One side plate of a magnetic crawler's drive unit carries three shafts and houses a belt. Datum: x from the face on the chassis outward, y from the unit's front, z from the steel.

- Shafts at (y, z) = (25, 35), (105, 35) and (35, 119). Each has a 12 x 28 x 8 bearing with its outer face at x = 11.5, and a 15 x 23 x 3 seal behind it. Shafts need a little end play.
- The belt joins the last two shafts. Pulleys are 35 across and 19 wide. Its roller, 26 across, stands on x = 11.5 and turns about an M5 screw at (81, 82.3).
- A sealed cover closes the belt room at x = 27. It is hollow to x = 34.5, since the pulleys reach x = 30.5.
- Chassis: y = 0 to 129, z = 80 to 175, with dowels at (6.5, 95) and (122.5, 168.5).
- An M8 jack screw at x = 9, y = -23 pushes down on the steel with 600 N. Ahead of y = 0, keep below z = 72.
- Weld caps of 3 mm pass beneath.
- A box bolts to the rear face at x = 13.5, z = 130 and 168.5.
- Yearly need: 60.

Three parallel shafts ask for three seats bored in one set-up, so I make the plate as an open tray, milled from 6061 plate. The bearing seats open toward the cover.

The tray is 27 deep with a 2 mm web and a 4 mm rim. Thick bosses remain around the bearings and where screws and a dowel need them. Each seat is 8.15 deep for a bearing of 8, which gives the shaft its end play. One dowel has a round hole and the other a slot, so the hole spacing cannot bind.

The roller's boss is tied to the rear wall by a 4 mm rib. The jack's ear, 18 wide and 16 high, runs into the front bearing boss. At its root the bending is 600 x 23 = 13.8 N m, over a section modulus of 18 x 16² / 6 = 768 mm³, or 18 MPa.

The lower edge stands 11 above the steel, and its corners are rounded at 24 mm.

The part in build123d (millimetres):

```python
"""Left inner frame. x counts from the drive unit's middle, so the chassis face, the brief's x = 0, lies at x = 35 here."""

import math
from typing import NamedTuple
from build123d import *

X, Y, Z = (1, 0, 0), (0, 1, 0), (0, 0, 1)
CUT = Mode.SUBTRACT
RISING, SINKING = (Align.CENTER, Align.CENTER, Align.MIN), (Align.CENTER, Align.CENTER, Align.MAX)
PITCH = {2: 0.4, 2.5: 0.45, 3: 0.5, 4: 0.7, 5: 0.8, 6: 1, 8: 1.25, 10: 1.5}  # ISO 261, coarse
CLEARANCE = {2: 2.4, 2.5: 2.9, 3: 3.4, 4: 4.5, 5: 5.5, 6: 6.6}  # ISO 273, medium
COUNTERBORE = {2: 4.4, 2.5: 5, 3: 6.2, 4: 7.6, 5: 9.5, 6: 11}
CAP = "ISO4762"
BUTTON = "ISO7380"
SUNK = "ISO10642"
B6001 = (12, 28, 8, 17.1)
BELT_5M = (5, 15, 1.17, 0.57, 2.06)
LEAD_IN = 0.5


def facing(way, *points):
    """Places whose z points that way."""
    return [Location(Plane(origin=p, x_dir=Y if abs(way[0]) > 0.9 else X, z_dir=way)) for p in points]


def both(*sizes):
    return [sign * size for size in sizes for sign in (-1, 1)]


def belt_bend(length, centres):
    """The angle by which its roller bends one run of a pod's belt in."""
    bend = 0
    for _ in range(40):
        bend = math.acos(centres / (length - POD_TEETH * BELT_5M[0] - centres + 2 * BEND_RADII * (math.tan(bend) - bend)))
    return bend


class Screws(NamedTuple):
    """A set of like screws. The places lie on the joint face, with z toward the heads; grip is the length above that face.
    Those that are locked go in with medium thread lock, which also seals their holes."""

    standard: str
    d: float
    length: float
    grip: float
    places: list
    locked: bool = False

    def heads(self):
        return [p * Pos(0, 0, self.grip) for p in self.places]

    def only(self, *which):
        return self._replace(places=[self.places[k] for k in which])

    def at(self, *frames):
        return self._replace(places=[frame * p for frame in frames for p in self.places])


POD_L, POD_TOP, POD_BOTTOM = 129, 175, 11
SLOPE_RUN, NOSE_Z, NOSE_R, HEEL_R = 32, 153, 6, 24
CHASSIS_X, FRAME_X, COVER_X = 35, 62, 71  # outer faces of the chassis, this frame and its cover, from the drive unit's middle
RIM, WEB, BOSS_R, POCKET_R = 4, 2, 5.5, 4.2  # side frames and covers, inside
WHEEL_D = 70
AXLE_Z, FRONT_AXLE_Y, REAR_AXLE_Y = WHEEL_D / 2, 25, 105
POD_BELTS, POD_TEETH = (275, 325), 20  # a belt goes on slack; an eccentric roller then bends one run in, and can add 2.4 or give back 2 of its length
ROLLER_D = 26
ROLLER_HUB = (16, 18)
ROLLER_THROW = 3
ROLLER_RIB, ROLLER_RIB_ENDS = 4, ((0, 70), (POD_L, 101))  # ties each roller's boss to the rim
BEND_RADII = POD_TEETH * BELT_5M[0] / (2 * math.pi) + ROLLER_D / 2 + BELT_5M[2]  # of pulley and roller together, to the belt's pitch line
LAY_Y, LAY_Z = 35, 119
SHAFTS = [(FRONT_AXLE_Y, AXLE_Z), (REAR_AXLE_Y, AXLE_Z), (LAY_Y, LAY_Z)]
FRONT_BELT_C, REAR_BELT_C = [math.dist(axle, SHAFTS[2]) for axle in SHAFTS[:2]]
FRONT_BEND, REAR_BEND = map(belt_bend, POD_BELTS, (FRONT_BELT_C, REAR_BELT_C))
SEAL_D = 23
SHOULDER_X, SEAT_PLAY = 38.5, 0.15  # shaft shoulders; the floors of the bearing seats lie so much further in, which gives each shaft its end play
BOSS_X = SHOULDER_X + B6001[2]
JACK_D = 8
JACK_X = 44
JACK_Y = (-23, POD_L + 14)
JACK_EAR, JACK_EAR_Z = 18, (33, 49)
FRAME_MID = (CHASSIS_X + FRAME_X) / 2
EYE_Y = 92
EYE_DEPTH = 14
BOARD_HOLES = (58, 34)
BOARD_T = 1.6
POD_BOARD, WIRE_WINDOW = (43, 91, 100), (95, 142, 17)  # middle of the board's underside; y, z, diameter
COVER_SPOTS = [(6.5, 113), (8, 148), (42, 168.5), (122.5, 168.5), (122.5, 130), (122.5, 64), (65, 17.5)]
FRAME_SPOTS = [(9, 85), (120, 85), (120, 117), (61, 166)]
DOWEL_SPOTS, DOWEL_D, DOWEL_L = [(6.5, 95), COVER_SPOTS[3]], 4, 10


def cover_screws(side):
    return Screws(SUNK, 3, 16, COVER_X - FRAME_X, facing((side, 0, 0), *[(side * FRAME_X, *p) for p in COVER_SPOTS]))


def frame_screws(side):
    return Screws(CAP, 4, 10, WEB, facing((side, 0, 0), *[(side * CHASSIS_X, *p) for p in FRAME_SPOTS]), locked=True)


def dowel_places(side):
    return facing((side, 0, 0), *[(side * CHASSIS_X, *p) for p in DOWEL_SPOTS])


def roller_place(side, outer):
    """Under the tension roller, with x along its belt; the outer frame has the front axle's belt."""
    lay = Vector(side * BOSS_X, LAY_Y, LAY_Z)
    run = Vector(side * BOSS_X, *SHAFTS[0 if outer else 1]) - lay
    bend = FRONT_BEND if outer else REAR_BEND
    aside = (BEND_RADII - run.length / 2 * math.sin(bend)) / math.cos(bend)
    return Location(Plane(lay + run / 2 + Vector(X).cross(run.normalized()) * aside, x_dir=run, z_dir=(side, 0, 0)))


def jack_place(side, outer):
    """On top of the ear."""
    return Pos(side * JACK_X, JACK_Y[outer], JACK_EAR_Z[1])


def board_place(side):
    return Location(Plane(origin=(side * POD_BOARD[0], *POD_BOARD[1:]), x_dir=Z, z_dir=(side, 0, 0)))


def board_screws(frame, grip=BOARD_T, length=6):
    return Screws(CAP, 3, length, grip, [frame * Pos(x, y) for x in both(BOARD_HOLES[0] / 2) for y in both(BOARD_HOLES[1] / 2)])


REAR_SCREWS = Screws(CAP, 4, 50, 43, facing(Y, *[(x, POD_L, z) for x in both(FRAME_MID) for _, z in COVER_SPOTS[3:5]]))
ROLLER_SCREW = Screws(BUTTON, 5, 25, ROLLER_HUB[1], [Pos(ROLLER_THROW, 0, 0)], locked=True)


def rectangle(across, up, radius=0):
    with BuildSketch() as sketch:
        with Locations((sum(across) / 2, sum(up) / 2)):
            Rectangle(abs(across[1] - across[0]), abs(up[1] - up[0]))
        if radius:
            fillet(sketch.vertices(), radius)
    return sketch.sketch


def outline(*corners):
    """A polygon; a third number rounds that corner."""
    points = [c[:2] for c in corners]
    clockwise = sum((b[0] - a[0]) * (b[1] + a[1]) for a, b in zip(points, points[1:] + points[:1])) > 0
    with BuildSketch() as sketch:
        Polygon(*(points[::-1] if clockwise else points), align=None)
        for corner in corners:
            if len(corner) == 3:
                fillet(sketch.vertices().sort_by_distance((*corner[:2], 0))[0], corner[2])
    return sketch.sketch


def discs(d, *centres):
    with BuildSketch() as sketch:
        with Locations(*[tuple(c)[:2] for c in centres]):
            Circle(d / 2)
    return sketch.sketch


def slot(d, start, end):
    with BuildSketch() as sketch:
        SlotCenterPoint((Vector(start) + Vector(end)) / 2, end, d)
    return sketch.sketch


def grown(shape, by):
    with BuildSketch() as sketch:
        add(shape)
        offset(amount=by)
    return sketch.sketch


def blended(shape, radius):
    """With its inside corners rounded."""
    return grown(grown(shape, radius), -radius)


def pocket(shape, bosses, radius):
    """What a cutter of that radius clears of a shape round its bosses."""
    return grown(grown(shape, -radius) - [grown(boss, radius) for boss in bosses], radius)


def prism(sketch, axis, span, mode=Mode.ADD):
    """Extrudes between two coordinates: along X from a sketch in (y, z), along Y from (x, z), along Z from (x, y)."""
    low, high = sorted(span)
    plane = {X: Plane.YZ.offset(low), Y: Plane.XZ.offset(-low), Z: Plane.XY.offset(low)}[axis]
    extrude(plane * sketch, high - low, dir=axis, mode=mode)


def drill(places, d, depth, lead_in=0):
    with Locations(*places):
        Cylinder(d / 2, depth, align=SINKING, mode=CUT)
        if lead_in:
            Cone(d / 2, d / 2 + lead_in, lead_in, align=SINKING, mode=CUT)


def thread(places, d, depth, blind=True):
    """A tapped hole; a blind one is drilled two pitches further."""
    drill(places, d, depth)
    if blind:
        drill(places, d - PITCH[d], depth + 2 * PITCH[d])


def tap(screws, through=0):
    thread(screws.places, screws.d, through or math.ceil(2 * (screws.length - screws.grip + 1.5 * PITCH[screws.d])) / 2, not through)


def clear(screws, sink=0):
    """Clearance holes; countersunk, or counterbored for sink above the heads' seats."""
    seats = screws.heads()
    drill(seats, CLEARANCE[screws.d], screws.grip)
    with Locations(*seats):
        if screws.standard == SUNK:
            Cone(CLEARANCE[screws.d] / 2, 1.12 * screws.d, 1.12 * screws.d - CLEARANCE[screws.d] / 2, align=SINKING, mode=CUT)
        elif sink:
            Cylinder(COUNTERBORE[screws.d] / 2, sink, align=RISING, mode=CUT)


def flipped(places):
    return [p * Rot(180, 0, 0) for p in places]


def spots(screws, axes="XY"):
    return [tuple(getattr(p.position, a) for a in axes) for p in screws.places]


def pod_outline(bottom=POD_BOTTOM, heel=HEEL_R):
    return outline((0, bottom, heel), (POD_L, bottom, heel), (POD_L, POD_TOP), (SLOPE_RUN, POD_TOP), (0, NOSE_Z, NOSE_R))


def belt_room(*more):
    return pocket(grown(pod_outline(), -RIM), [discs(2 * BOSS_R, p) for p in COVER_SPOTS] + list(more), POCKET_R)


side = 1
outer = False

eye_boss = [slot(14, (EYE_Y, POD_TOP), (EYE_Y, POD_TOP - EYE_DEPTH + 1))] if outer else []
board, roller = board_screws(board_place(side)), ROLLER_SCREW.at(roller_place(side, outer))
bosses = [discs(43, p) for p in SHAFTS[:2]] + [discs(34, SHAFTS[2]), discs(2 * BOSS_R, DOWEL_SPOTS[0])]
stud = spots(roller, "YZ")[0]
bosses += [discs(ROLLER_HUB[0] + 2 * ROLLER_THROW, stud), slot(ROLLER_RIB, stud, ROLLER_RIB_ENDS[not outer])]
ear = rectangle((POD_L / 2, JACK_Y[outer] + (JACK_EAR if outer else -JACK_EAR) / 2), JACK_EAR_Z, 1.5)
posts = sorted(spots(board, "YZ")) if outer else []
ribs = [slot(7.5, p, (POD_L, p[1])) for p in posts[2:]]  # the rear posts join the wall
with BuildPart() as frame:
    prism(pod_outline(), X, (side * CHASSIS_X, side * FRAME_X))
    prism(blended(pod_outline() + ear, POCKET_R), X, (side * CHASSIS_X, side * (CHASSIS_X + JACK_EAR)))
    prism(belt_room(*eye_boss), X, (side * BOSS_X, side * FRAME_X), CUT)
    prism(belt_room(*eye_boss, *bosses), X, (side * POD_BOARD[0], side * BOSS_X), CUT)
    prism(belt_room(*eye_boss, *bosses, *ribs), X, (side * (CHASSIS_X + WEB), side * POD_BOARD[0]), CUT)
    for post in posts[:2]:
        prism(discs(7.5, post), X, (side * CHASSIS_X, side * POD_BOARD[0]))
    seats = facing((side, 0, 0), *[(side * BOSS_X, *p) for p in SHAFTS])  # 6001 bearings, H7, and lip seals, H8
    drill(seats, B6001[1], B6001[2] + SEAT_PLAY, LEAD_IN)
    drill(seats, SEAL_D, BOSS_X - CHASSIS_X)
    drill(facing((-side, 0, 0), *[(side * CHASSIS_X, *p) for p in SHAFTS]), SEAL_D, 1, LEAD_IN)
    clear(frame_screws(side))
    near, far = map(Vector, DOWEL_SPOTS)  # a hole for one dowel, a slot for the other
    drill(flipped(dowel_places(side))[:1], DOWEL_D, DOWEL_L / 2 + 1, 0.3)
    prism(slot(DOWEL_D + 0.03, *[far + (far - near).normalized() * k for k in both(0.6)]), X, (side * CHASSIS_X, side * (CHASSIS_X + DOWEL_L / 2 + 1)), CUT)
    tap(cover_screws(side))
    tap(roller)
    thread([jack_place(side, outer)], JACK_D, JACK_EAR_Z[1] - JACK_EAR_Z[0], False)
    tap(REAR_SCREWS.only(*((0, 1) if side < 0 else (2, 3))))
    if outer:
        thread(facing(Z, (side * FRAME_MID, EYE_Y, POD_TOP)), 6, EYE_DEPTH)
        tap(board)
        for way, x in ((side, CHASSIS_X + WEB), (-side, CHASSIS_X)):
            drill(facing((way, 0, 0), (side * x, *WIRE_WINDOW[:2])), WIRE_WINDOW[2], WEB, LEAD_IN)

result = frame.part
```
